One fixed ring gear serves both stages of a planetary gear motor, 2,500 a year. Measured from its front end, three 44-tooth planets at 31.5 mm radius mesh at 0.65 to 17.65 mm with 661 N each, and three 35-tooth planets at 36 mm radius mesh at 35.65 to 45.65 mm with 92 N each, all module 1, 20 degree spur gears running in oil, in both directions. The ring slides from behind into a 126 mm housing bore, 47.55 mm long between a shoulder and an adapter's spigot, and passes its reaction of about 120 N m to two 8 x 20 mm round keys, which lie on opposite sides at 63 mm radius and reach back to 47 mm.

Both sets of planets call for the same ring: 2 x (31.5 + 22) and 2 x (36 + 17.5) are both 107 mm, so 107 teeth of module 1 serve both stages. The teeth run straight through and are open at both ends, so one broach cuts them in one pass.

The ring is turned from 42CrMo4 and nitrided after broaching. Nitriding hardens the flanks without a quench, which could pull an 8.2 mm rim out of round. The outside is then ground to 125.9 mm, 0.1 mm under the housing's bore, so that it slides in by hand.

Each key takes 120,000 / (2 x 63) = 950 N. Its half-round groove is open at the rear end and 20.5 mm long, and leaves 4.2 mm of steel above the tooth roots. The ring is 47 mm long and has 0.55 mm of end play.

The model, in FreeCAD:

```python
"""Ring gear."""

import FreeCAD as App
import Part
from FreeCAD import Vector
from math import acos, cos, degrees, pi, radians, sin, tan

RING_PLAY = 0.1
MODULE = 1
PRESSURE_ANGLE = 20
THINNING = 0.06
RING_TEETH = 107
RING_D = 126
RING_W = 47
RING_ADDENDUM = 0.8
RING_KEY_D = 8
RING_KEY_L = 20


def polar(radius, angle):
    return Vector(radius * cos(radians(angle)), radius * sin(radians(angle)), 0)


def around(radius, count, start=0):
    return [polar(radius, start + k * 360 / count) for k in range(count)]


RING_KEYS = around(RING_D / 2, 2, 90)


def holes(places, diameter, depth, z):
    """Holes that go into a face."""
    return [Part.makeCylinder(diameter / 2, depth, place + Vector(0, 0, z - depth)) for place in places]


def gear(teeth, addendum=1, dedendum=1.25, thinning=THINNING, turn=0):
    """An involute spur outline with a tooth on +X."""
    pitch = MODULE * teeth / 2
    base, tip, root = pitch * cos(radians(PRESSURE_ANGLE)), pitch + addendum * MODULE, pitch - dedendum * MODULE

    def involute(r):
        return tan(acos(base / r)) - acos(base / r)

    def flank(r, tooth, side):
        half = (pi * MODULE / 2 - thinning) / (2 * pitch) + involute(pitch) - involute(r)
        return polar(r, turn + tooth * 360 / teeth + side * degrees(half))

    edges = []
    for k in range(teeth):
        arcs = [
            [flank(r, k, -1) for r in (root, (root + tip) / 2, tip)],
            [flank(tip, k, -1), flank(tip, k, 0), flank(tip, k, 1)],
            [flank(r, k, 1) for r in (tip, (root + tip) / 2, root)],
            [flank(root, k, 1), flank(root, k + 0.5, 0), flank(root, k + 1, -1)],
        ]
        edges += [Part.Arc(*points).toShape() for points in arcs]
    return Part.Face(Part.Wire(edges))


RING_SPACES = gear(RING_TEETH, 1.25, RING_ADDENDUM, -THINNING, 180)
RING_GROOVE = (RING_KEY_D + RING_PLAY, RING_KEY_L + 0.5)

ring = Part.makeCylinder((RING_D - RING_PLAY) / 2, RING_W)
ring = ring.makeChamfer(0.5, [e for e in ring.Edges if isinstance(e.Curve, Part.Circle)])
ring = ring.cut(holes(RING_KEYS, *RING_GROOVE, RING_W))
ring = ring.cut(RING_SPACES.extrude(Vector(0, 0, RING_W)))

result = ring
Part.show(result)
```
